Two steel beams stand upright behind the outer coil of a transformer and stop it bursting outward in a short circuit. A cheek on each side of the pair ties it to the core's studs and helps it to resist bending.

Datum: the beams' coil-side face, at mid-height.

- Beams: each 100 mm wide, 50 deep and 560 long, side by side; section modulus 54 cm³ together, yield 355 MPa.
- Core clamps: their faces are 237 mm apart, with the 200 mm pair centred between them.
- Studs: M20, square to the clamps' faces, 52 mm toward the core and 314 mm above and below the datum. The upper one may shift 4 mm up or down when the clamps are tightened.
- Load: 190 kN outward over the middle 380 mm, shared by both beams and both cheeks.
- Room: the core ends 87 mm inward, the tank wall is 57 mm outward. The coil ends 210 mm from mid-height.
- Hot mineral oil.
- 1,200 a year.

Each end of the beams carries 95 kN, and the moment at mid-height is 95 kN × (314 − 95) mm = 20.8 kN m. The beams alone would see 20.8 / 54 = 385 MPa, above their yield. The cheeks therefore have to share the bending as well as hold the ends.

Each side leaves 18.5 mm, so I use 18 mm plate, 50 mm deep like the beams. Two add 2 × 18 × 50² / 6 = 15 cm³, which brings the stress to about 300 MPa. That calls for S355, which yields at 345 MPa in this thickness.

An ear at each end reaches in to the stud and deepens toward its root, where a 20 mm radius eases the corner. The stud bears with 47.5 kN / (20 × 18) = 132 MPa. The lower hole is 21 mm. The upper one is a slot 29 mm long, so that the clamps can settle onto the coils without hanging on the cheek.

A flat profile with two openings is laser-cut in one go, then welded to the beams.

CAD program (CadQuery, mm):

```python
"""Beam cheek. It hangs on the yoke studs between the clamps; the slot lets the tie rods draw the top clamps onto the coils."""

import cadquery as cq

BASE_H = 60
BASE_W = 40
FLOOR_T = 8
FLOOR_Z = BASE_H + FLOOR_T
LIMB_PITCH = 310
WINDOW = 460
PACKETS = ((150, 170), (130, 210), (100, 234))  # strip width, and the stack out to that packet
LIMB_W = PACKETS[0][0]
PAD_T = 4
CLAMP_H = 140
YOKE_STUD_X = 420
FOOT_TOP = FLOOR_Z + BASE_W
YOKE_Z = (FOOT_TOP + PAD_T + LIMB_W / 2, FOOT_TOP + PAD_T + 1.5 * LIMB_W + WINDOW)
CORE_Z = sum(YOKE_Z) / 2
CLAMP_TOP = 2 * CORE_Z - FOOT_TOP
EYE_W = 156
HV_BUILD = (36, 70)
COIL_HALF = EYE_W / 2 + HV_BUILD[1]
PHASE_BARRIER_T = LIMB_PITCH - 2 * COIL_HALF
BEAM_D = 50
BEAM_L = 560
CHEEK_T = 18
CHEEK_EAR = 28
YOKE_STUD_HOLE = 22
BEAM_X = LIMB_PITCH + COIL_HALF + PHASE_BARRIER_T
CLAMP_GAP = CLAMP_TOP - FOOT_TOP - 2 * CLAMP_H

stud, z = YOKE_STUD_X - BEAM_X, (CLAMP_GAP + CLAMP_H) / 2
side = [
    (BEAM_D, BEAM_L / 2),
    (0, z + CHEEK_EAR),
    (stud - CHEEK_EAR, z + CHEEK_EAR),
    (stud - CHEEK_EAR, z - CHEEK_EAR),
    (0, z - 2 * CHEEK_EAR),
]
cheek = (
    cq.Workplane("XZ")
    .polyline(side + [(u, -v) for u, v in side[::-1]])
    .close()
    .extrude(CHEEK_T / 2, both=True)
    # ear corners, then the inner corners where the ears meet the web
    .edges("|Y and <X")
    .fillet(20)
    .edges("|Y")
    .edges(cq.selectors.BoxSelector((-1, -CHEEK_T, -z), (1, CHEEK_T, z)))
    .fillet(20)
)
cheek = cheek.cut(
    cq.Workplane("XZ")
    .center(stud, -z)
    .circle((YOKE_STUD_HOLE - 1) / 2)
    .extrude(CHEEK_T, both=True)
)
cheek = cheek.cut(
    cq.Workplane("XZ")
    .center(stud, z)
    .slot2D(8 + YOKE_STUD_HOLE - 1, YOKE_STUD_HOLE - 1, 90)
    .extrude(CHEEK_T, both=True)
)

result = cheek
```
